- Carries one end of a cylindrical pressure housing between two frame trusses, and keeps the cables that pass below it in order.
- Datum: the housing's axis, y up. Truss faces stand at x = ±120; packing of about 1 mm goes in each side, because the welded frame varies. Truss screws are M6, at y = 30 and −50.
- The housing's end cap has M8 threads at (±86, 30) and (±34, −86), and six M6 screw heads, 10 mm across and 6 mm high, on a 108 mm radius from 0°.
- Below the axis, connectors and an anode fill the cap's face out to 71 mm from it; above, connectors and their plugs reach x = ±65 and y = 83. Plugs are fitted after the housing is in.
- Cables up to 12 mm run at x = ±46, ±84 and ±103, at y = −124; at ±84 and ±103 a second one runs above, at y = −106.
- Foam begins at y = 60, batteries at y = −153.
- Housing up to 50 kg, snatch 2.5 g.
- Cap and truss must not touch electrically in sea water.
- 160 a year.

Insulation decides the material. Acetal breaks the metal path between cap and truss, takes up little water and holds a thread. Half the housing at 2.5 g is 613 N, or 153 N on each of the four side screws. An M6 screw that reaches 13 mm into the plastic presses it with only 2 MPa, so a 20 mm plate is ample and no inserts are needed.

The plate is 238 mm wide, which leaves 1 mm each side for packing. A window 144 mm wide, round below and open at the top, clears the connectors and lets plugs come in from above. Four 12 mm holes swallow the cap's screw heads, so the plate lies flat on the cap; the other two heads stand above its top edge.

Six slots of 14 mm, open at the bottom, form a comb for the cables. The outline, window and slots are one routed profile. Only the side threads need further set-ups, one for each edge. The plate ends at y = 48 and −135, clear of foam and batteries. But the 18 mm above the batteries would let a 12 mm cable drop out of an open comb, so 4 mm holes at (±32, −131) and (±114.5, −131) take 2.5 mm cable ties across the three slots of each side. That loop is 205 mm long, so it takes two 200 mm ties joined end to end. They are closed while the housing rests on two bars through the trusses, a hand's breadth above its place, and never while it hangs.

The model, in build123d:

```python
"""Hanger."""

from collections import namedtuple
from functools import cache
from math import cos, radians, sin
from build123d import *

TRUSS_Y = 120
TOP_FOAM_LOW = 100
HOUSING_Z = 40  # the housing's axis; this height and those of foam and lanes count from the hull's axis
CAP_BOLT_R = 108
SIGNAL, POWER = 11.11, 15.88  # ports are 7/16-20 UNF and 5/8-18 UNF
HANGER_T, HANGER_BOLTS, HANGER_SCREW_Z, HANGER_WINDOW = 20, [(86, 30), (-86, 30), (34, -86), (-34, -86)], (30, -50), 144
SHIM_T = 1
LANES, LANE_W, LANE_Z = (46, 84, 103), 14, (-66, -84)  # the inner lane has only the lower place
COMB_TIE_D, COMB_TIES = 4, [(32, -131), (-32, -131), (114.5, -131), (-114.5, -131)]  # holes for the cable ties that close the combs
PITCH = {3: 0.5, 4: 0.7, 5: 0.8, 6: 1, 8: 1.25, 10: 1.5, 12: 1.75, SIGNAL: 1.27, POWER: 1.411}  # ISO coarse, and UNF
CLEARANCE = {3: 3.4, 4: 4.5, 5: 5.5, 6: 6.6, 8: 9, 10: 11}
Bore = namedtuple("Bore", "at along d depth kind through sink pilot", defaults=(0,))


def plain(at, along, d, depth, through=True):
    return Bore(tuple(at), tuple(along), d, depth, "plain", through, 0)


def tapped(at, along, m, depth, through=False):
    return Bore(tuple(at), tuple(along), m, depth, "tapped", through, 0)


def clear(at, along, m, depth):
    return Bore(tuple(at), tuple(along), CLEARANCE[m], depth, "plain", True, 0)


def core(hole):
    """Diameter and depth of the drill that goes before a tap or reamer."""
    if hole.kind == "tapped":
        return round(round((hole.d - PITCH[hole.d]) / 0.1 + 0.01) * 0.1, 1), hole.pilot or hole.depth + 2 * PITCH[hole.d]
    return (round(hole.d - 0.2, 1), hole.depth + 1) if hole.kind == "reamed" else (hole.d, hole.depth)


def drill(holes):
    """Cuts the holes in the part that is being built; blind ones end in the drill's point."""
    for hole in holes:
        r, (d, deep) = hole.d / 2, core(hole)
        mouth = [(hole.sink / 2 + 1, 1), (r, r - hole.sink / 2)] if hole.sink else [(r, 1)]
        end = [(r, -hole.depth - 1), (0, -hole.depth - 1)] if hole.through else [(r, -hole.depth), (d / 2, -hole.depth), (d / 2, -deep), (0, -deep - 0.3 * d)]
        cutter = Solid.revolve(half_section([(0, 1), *mouth, *dict.fromkeys(end)]).face(), 360, Axis.Z)
        add(seat(hole) * cutter.rotate(Axis.Z, 35), mode=Mode.SUBTRACT)


def seat(hole, lift=0):
    """Where a screw stands in this hole."""
    out = -Vector(hole.along)
    return Location(Plane(Vector(hole.at) + out * lift, z_dir=out))


def circle_of(r, count, z, start=0):
    return [(r * cos(a), r * sin(a), z) for a in (radians(start + 360 * k / count) for k in range(count))]


def broken(points):
    """A profile of (r, z) corners; a third number chamfers that corner."""
    out = []
    for before, p, after in zip([points[-1], *points], points, [*points[1:], points[0]]):
        here = Vector(*p[:2])
        out += [tuple(here + (Vector(*q[:2]) - here).normalized() * p[2])[:2] for q in (before, after)] if len(p) > 2 else [p]
    return out


def outline(points, plane=Plane.XY):
    with BuildSketch(plane) as shape:
        with BuildLine():
            Polyline(*points, close=True)
        make_face()
    return shape.sketch


def half_section(points):
    return outline(broken(points), Plane.XZ)


def hanger_outline():
    """Carries one end of a housing between the trusses; its combs hold the cables."""
    low = LANE_Z[1] - HOUSING_Z - 11
    with BuildSketch() as plate:
        with Locations((0, low)):
            Rectangle(2 * (TRUSS_Y - SHIM_T), TOP_FOAM_LOW - HOUSING_Z - 12 - low, align=(Align.CENTER, Align.MIN))
        Circle(HANGER_WINDOW / 2, mode=Mode.SUBTRACT)
        with Locations((0, HANGER_WINDOW / 2)):
            Rectangle(HANGER_WINDOW, HANGER_WINDOW, mode=Mode.SUBTRACT)
        for y, z in zip(LANES, (LANE_Z[1], LANE_Z[0], LANE_Z[0])):
            with Locations((y, low), (-y, low)):
                SlotCenterToCenter(2 * (z - HOUSING_Z - low), LANE_W, rotation=90, mode=Mode.SUBTRACT)
    return plate.sketch


def hanger_holes():
    down = (0, 0, -1)
    heads = [plain(at, down, 12, HANGER_T) for at in circle_of(CAP_BOLT_R, 6, HANGER_T) if at[1] < 1]
    ties = [plain((x, y, HANGER_T), down, COMB_TIE_D, HANGER_T) for x, y in COMB_TIES]
    return heads + ties + [clear((x, y, HANGER_T), down, 8, HANGER_T) for x, y in HANGER_BOLTS] + [tapped((s * (TRUSS_Y - SHIM_T), y, HANGER_T / 2), (-s, 0, 0), 6, 17) for s in (1, -1) for y in HANGER_SCREW_Z]


@cache
def make_hanger():
    with BuildPart() as hanger:
        extrude(hanger_outline(), HANGER_T)
        drill(hanger_holes())
    return hanger.part


result = make_hanger()
```
